Design the 40-tooth pulley, 400 a year, that turns the hollow input of a robot's forearm gear. The input is a steel sleeve 56 mm across with a 36 mm bore and four M3 threads, 9 mm deep, on a 46 mm circle in its end face. A cable guard 30 mm across, which turns only slowly with the forearm, runs through its middle. The belt, HTD 5M and 9 mm wide, lies from 2 to 11 mm outside that face, and the motor pulley's flange guides it on the gear's side. The belt is already hanging in place when this pulley is pushed into its loop from outside. It turns at about 3,100 rpm and carries 6 Nm at peak.

The middle must stay open for the cable guard, so there is no room for a shaft or key. The pulley is a ring screwed to the end of the sleeve. A short spigot, 35.96 mm across and 3 mm long, centres it in the 36 mm bore. The hole through it is 32.5 mm, which leaves 1.25 mm all round the 30 mm guard.

Four M3 screws pass through the full 13 mm width, on the 46 mm circle. That lies well inside the tooth roots, so the grooves stay whole.

The pulley goes into a loop that already hangs there, so its toothed side must enter first. The only flange, 66 mm across, is therefore on the outer face, and the motor pulley guards the other side.

I turn it in 6061-T6 to keep the inertia down, and mill the grooves while the blank still has its chucking end.

CAD program (build123d, mm):

```python
"""Axis 4 pulley."""

import math
from typing import NamedTuple
from build123d import *

STOCK = 3  # on cast faces that are machined
LEAD = 0.5  # lead-in chamfer
PLAY = 0.04  # off a spigot that slips into an H7 bore
GLAND_WIDE = 3.2
FACE_GLAND_WIDE, FACE_GLAND_DEEP = 2.5, 1.55  # an O-ring's groove in a flat face: 22% squeeze of its 2 mm cord
PITCH = {3: 0.5, 4: 0.7, 5: 0.8, 6: 1, 8: 1.25, 10: 1.5, 12: 1.75}
CLEAR = {3: 3.4, 4: 4.5, 5: 5.5, 6: 6.6, 8: 9, 10: 11, 12: 13.5}
BELT_PITCH = 5
LARGE_TEETH = 40
BELT_LINE = 0.57
GROOVE_DEEP, GROOVE_R, GROOVE_FLANK, GROOVE_TIP = 2.16, 1.6, 7, 0.48  # the HTD 5M groove: round floor, flared flanks, rounded tips
PULLEY_WIDE, PULLEY_RIM, PULLEY_FLANGE = 13, 1.5, 66


def sin(degrees):
    return math.sin(math.radians(degrees))


def cos(degrees):
    return math.cos(math.radians(degrees))


def tan(degrees):
    return math.tan(math.radians(degrees))


def facing(way, x=0, y=0, z=0):
    """The plane through a point that looks along one of the axes; on upright ones the second coordinate is the height."""
    out, right = {"+X": ((1, 0, 0), (0, 1, 0)), "-X": ((-1, 0, 0), (0, -1, 0)), "+Y": ((0, 1, 0), (-1, 0, 0)),
                  "-Y": ((0, -1, 0), (1, 0, 0)), "+Z": ((0, 0, 1), (1, 0, 0)), "-Z": ((0, 0, -1), (1, 0, 0))}[way]
    return Plane((x, y, z), right, out)


def ring(count, across, start=0):
    return [(across / 2 * cos(start + 360 * k / count), across / 2 * sin(start + 360 * k / count)) for k in range(count)]


def oblong(u0, u1, v0, v1, r=0):
    return [(u0, v0, r), (u1, v0, r), (u1, v1, r), (u0, v1, r)]


class Holes(NamedTuple):
    """Holes into the face `on`. kind: drill (through), blind, ream, tap (blind) or tap through; sink: a counterbore's diameter and depth."""
    on: Plane
    at: list
    d: float
    depth: float
    kind: str = "drill"
    sink: tuple = None
    fine: float = None
    passage: float = None  # a grease port is drilled on to this depth

    @property
    def pitch(self):
        return self.fine or PITCH[self.d]

    @property
    def drill(self):
        return round(self.d - self.pitch + 0.001, 1) if "tap" in self.kind else self.d

    @property
    def drilled(self):
        return self.passage or (self.depth + 3 * self.pitch if self.kind == "tap" else self.depth)

    def places(self, down=0):
        return [self.on.location * Location((u, v, -down)) for u, v in self.at]

    def threads(self):
        return [{"male": False, "d": self.d, "pitch": self.pitch, "from": list(a.position), "to": list(b.position)} for a, b in zip(self.places(), self.places(self.depth))]


class Seat(NamedTuple):
    """Bores in line, widest first: (diameter, depth) or, where something fits, (diameter, depth, lead-in). Depth 0 only faces."""
    on: Plane
    steps: list
    above: float = 2 * STOCK + 1


class Flat(NamedTuple):
    """A face milled down to `on` within u0, u1, v0, v1; with `spigot` (diameter, height) a round one stays standing on it."""
    on: Plane
    bounds: tuple
    above: float = 2 * STOCK + 1
    corner: float = 0
    spigot: tuple = None


class Gland(NamedTuple):
    """The groove for an O-ring of this bore, in the face `on`."""
    on: Plane
    ring: float

    @property
    def d(self):
        return self.ring + GLAND_WIDE / 2


def outline(plane, corners):
    """A sketch through corners (u, v), or (u, v, r) with a radius r, or a chamfer if r is negative."""
    with BuildSketch() as sketch:
        Polygon(*[c[:2] for c in corners], align=None)
        for u, v, r in [c for c in corners if len(c) > 2 and c[2]]:
            corner = sketch.vertices().sort_by_distance((u, v, 0))[0]
            fillet(corner, r) if r > 0 else chamfer(corner, -r)
    return plane * sketch.sketch


def turn(profile, on=Plane.XY, mode=Mode.ADD):
    """Revolves corners (diameter, z[, radius]) about the normal of `on`."""
    section = Plane(on.origin, on.x_dir, -on.y_dir)
    revolve(outline(section, [(d / 2, *rest) for d, *rest in profile]), Axis(on.origin, on.z_dir), mode=mode)


def cutters(f):
    """The solids that one machined feature takes away."""
    with BuildPart() as tool:
        if isinstance(f, Holes):
            mouth = [(f.sink[0], STOCK + 1), (f.sink[0], -f.sink[1]), (f.d, -f.sink[1])] if f.sink else [(f.d, 1)]
            point = [(f.drill, -f.depth), (f.drill, -f.drilled), (0, -f.drilled - f.drill / 2 / tan(59))] if f.kind == "tap" else [(0, -f.depth - (f.kind == "blind") * f.d / 2 / tan(59))]
            turn([(0, mouth[0][1]), *mouth, (f.d, -f.depth), *point])
        elif isinstance(f, Seat):
            profile, level = [(0, f.above)], f.above
            for d, depth, *lead in f.steps:
                if lead and level == f.above:
                    profile += [(d + 2 * lead[0], level), (d + 2 * lead[0], 0), (d, -lead[0])]
                else:
                    profile += [(d + 2 * lead[0], level), (d, level - lead[0])] if lead else [(d, level)]
                profile, level = profile + [(d, -depth)], -depth
            turn(profile + [(0, level)], f.on)
        elif isinstance(f, Gland):
            turn(oblong(f.d - FACE_GLAND_WIDE, f.d + FACE_GLAND_WIDE, -FACE_GLAND_DEEP, 1), f.on)
        else:
            extrude(outline(f.on, oblong(*f.bounds, f.corner)), f.above, dir=f.on.z_dir)
            if f.spigot:
                turn([(0, 0), (f.spigot[0], 0), (*f.spigot, -LEAD), (0, f.spigot[1])], f.on, Mode.SUBTRACT)
    return [tool.part.moved(place) for place in f.places()] if isinstance(f, Holes) else [tool.part]


def machine(*features):
    """Cuts flats and seats, then holes, from the part that is being built."""
    for kinds in ((Flat, Seat), (Holes, Gland)):
        if tools := [tool for f in features if isinstance(f, kinds) for tool in cutters(f)]:
            add(tools, mode=Mode.SUBTRACT)


C = -LEAD
GUARD_D = 30


def pulley_d(teeth):
    return round(teeth * BELT_PITCH / math.pi - 2 * BELT_LINE, 2)


LARGE_D = pulley_d(LARGE_TEETH)
TEETH_WIDE = PULLEY_WIDE - PULLEY_RIM
AXIS4_PULLEY = [(36 - PLAY, -3, C), (36 - PLAY, 0), (LARGE_D, 0), (LARGE_D, TEETH_WIDE), (PULLEY_FLANGE, TEETH_WIDE), (PULLEY_FLANGE, PULLEY_WIDE), (GUARD_D + 2.5, PULLEY_WIDE, C), (GUARD_D + 2.5, -3)]
AXIS4_PULLEY_HOLES = Holes(facing("+Z", z=PULLEY_WIDE), ring(4, 46, 45), CLEAR[3], PULLEY_WIDE + 0.5)


def groove_side(teeth, inset=0):
    """Half of the groove on +x, `inset` off the metal: the middle of its floor, the flank's ends and the end of the tip's arc; then the centres of floor and tip."""
    rim = pulley_d(teeth) / 2
    floor, along, across = Vector(rim - GROOVE_DEEP + GROOVE_R, 0), Vector(cos(GROOVE_FLANK), sin(GROOVE_FLANK)), Vector(-sin(GROOVE_FLANK), cos(GROOVE_FLANK))
    beside = floor + across * (GROOVE_R + GROOVE_TIP)
    tip = beside + along * (math.sqrt((rim - GROOVE_TIP) ** 2 - beside.dot(across) ** 2) - beside.dot(along))
    low, high = GROOVE_R - inset, GROOVE_TIP + inset
    return [floor - Vector(low, 0), floor + across * low, tip - across * high, tip + tip.normalized() * high], floor, tip


def belt_grooves(teeth, z0):
    (bottom, *side), _, _ = groove_side(teeth)
    with BuildSketch(facing("+Z", z=z0)) as grooves:
        with BuildSketch(mode=Mode.PRIVATE) as groove:
            with BuildLine():
                with BuildLine() as half:
                    RadiusArc(bottom, side[0], GROOVE_R)
                    Line(side[0], side[1])
                    RadiusArc(side[1], side[2], -GROOVE_TIP)
                    Polyline(side[2], side[2] + Vector(1, 0), (side[2].X + 1, 0))
                mirror(half.line, Plane.XZ)
            make_face()
        with PolarLocations(0, teeth):
            add(groove.sketch)
    extrude(grooves.sketch, TEETH_WIDE, dir=(0, 0, 1), mode=Mode.SUBTRACT)


with BuildPart() as pulley:
    turn(AXIS4_PULLEY)
    belt_grooves(LARGE_TEETH, 0)
    machine(AXIS4_PULLEY_HOLES)

result = pulley.part
```
